A toy robot's arm turns on a short pivot at each shoulder. This part covers the pivot's rear end and passes the clamping screw's force into the body. Each toy has two, so 600,000 a year, and one shape should serve both sides.

Take the pivot axis and the arm's mid-plane as datum. The arm root ends 3.9 mm behind the mid-plane. The body's flat lug, 7.4 mm in radius, ends at 5.8 mm. The arm has a round clearance of 10.5 mm radius about the axis. On the body side there is a round recess, 17.7 mm in radius at 4.2 mm depth, opening at 6° a side. Its centre lies 14.1 mm from the axis, away from the body.

A 2.3 × 14 mm screw with a 4.4 mm head and a 1.8 mm point comes from behind. Its thread begins to bite 0.5 mm in front of the mid-plane. The part should contrast with the white body, and it gets knocked in play.

Black ABS, injection moulded, gives the colour without paint and takes knocks.

The cap is a dome of 10.1 mm radius with a 1.4 mm wall. That leaves at least 0.4 mm to the arm's clearance. Its rim starts 4.2 mm behind the mid-plane, 0.3 mm clear of the turning arm root.

A 7.2 mm tube inside stands on the body's lug, so the screw clamps tube against lug and the thin dome carries none of it. The screw head sits 1.5 mm above the lug, at 7.3 mm. A 14 mm screw then reaches 6.7 mm past the mid-plane. Less its point, it has 4.4 mm of full thread engaged. A 4.8 mm counterbore sinks the head.

On the body side the dome is trimmed to the recess with a 0.15 mm gap and the same 6° slope. The trim is symmetrical about the line to the recess's centre, so the same cap fits right and left when turned.

The model, in build123d:

```python
"""Rear shoulder cap."""

import math
from build123d import *

REAR = -1
WALL = 1.5
BOSS_DRAFT = 0.8
GAP = 0.15  # between the cap and the body's recess
FAR = 45  # well beyond the cap, along y
CLEAR_D = 2.5
COUNTERBORE_D = 4.8
TUBE_D, POST_D = 7.2, 4.6
ROOT_HALF_T = 3.9
PIVOT_PLAY = 0.3
CAP_R = 10.1
CAP_Y = 2
CAP_TRIM_R = 17.7
CAP_TRIM_AT = 14.1
CAP_TRIM_DRAFT = 6
LUG_Y = 5.8


def slope(degrees):
    return math.tan(math.radians(degrees))


def post(at, y0, y1, d, draft=BOSS_DRAFT):
    """A round boss or hole at (x, z): d at y0, widening toward y1 by the draft."""
    base, length = Plane((at[0], y0, at[1]), x_dir=(0.6, 0, 0.8), z_dir=(0, y1 - y0, 0)), abs(y1 - y0)
    return Solid.make_cone(d / 2, d / 2 + length * slope(draft), length, base) if draft else Solid.make_cylinder(d / 2, length, base)


def turned(profile, at=(0, 0)):
    """A profile of (radius, y) revolved about y at (x, z)."""
    section = Face(Wire.make_polygon([(r, y, 0) for r, y in profile]))
    return Pos(at[0], 0, at[1]) * Solid.revolve(section, 360, Axis.Y).rotate(Axis.Y, 37)


def cap_trim(side):
    """The torso's recess, which a cap is trimmed to."""
    return post((CAP_TRIM_AT, 0), 0, side * FAR, 2 * (CAP_TRIM_R - GAP - (ROOT_HALF_T + PIVOT_PLAY) * slope(CAP_TRIM_DRAFT)), CAP_TRIM_DRAFT)


def shoulder_cap(side):
    """About the shoulder's axis; x points away from the torso."""
    rim = ROOT_HALF_T + PIVOT_PLAY
    with BuildPart() as cap:
        with BuildSketch():
            with Locations((0, side * CAP_Y)):
                Circle(CAP_R)
                Circle(CAP_R - 1.4, mode=Mode.SUBTRACT)
            with Locations((CAP_R, side * (rim + CAP_R))):
                Rectangle(2 * CAP_R, 2 * CAP_R, mode=Mode.INTERSECT)
        revolve(axis=Axis.Y)
        if side == REAR:
            add(post((0, 0), -LUG_Y, 1.3 - CAP_Y - CAP_R, TUBE_D))
        else:
            add(post((0, 0), 0.5, CAP_Y + CAP_R - 0.9, POST_D))
        add(cap_trim(side), mode=Mode.INTERSECT)
    return cap.part


with BuildPart() as cap:
    add(shoulder_cap(REAR))
    seat = -LUG_Y - WALL
    add(turned([(0, 0), (CLEAR_D / 2, 0), (CLEAR_D / 2, seat), (COUNTERBORE_D / 2, seat), (COUNTERBORE_D / 2 + 0.2, -20), (0, -20)]), mode=Mode.SUBTRACT)

result = cap.part
```
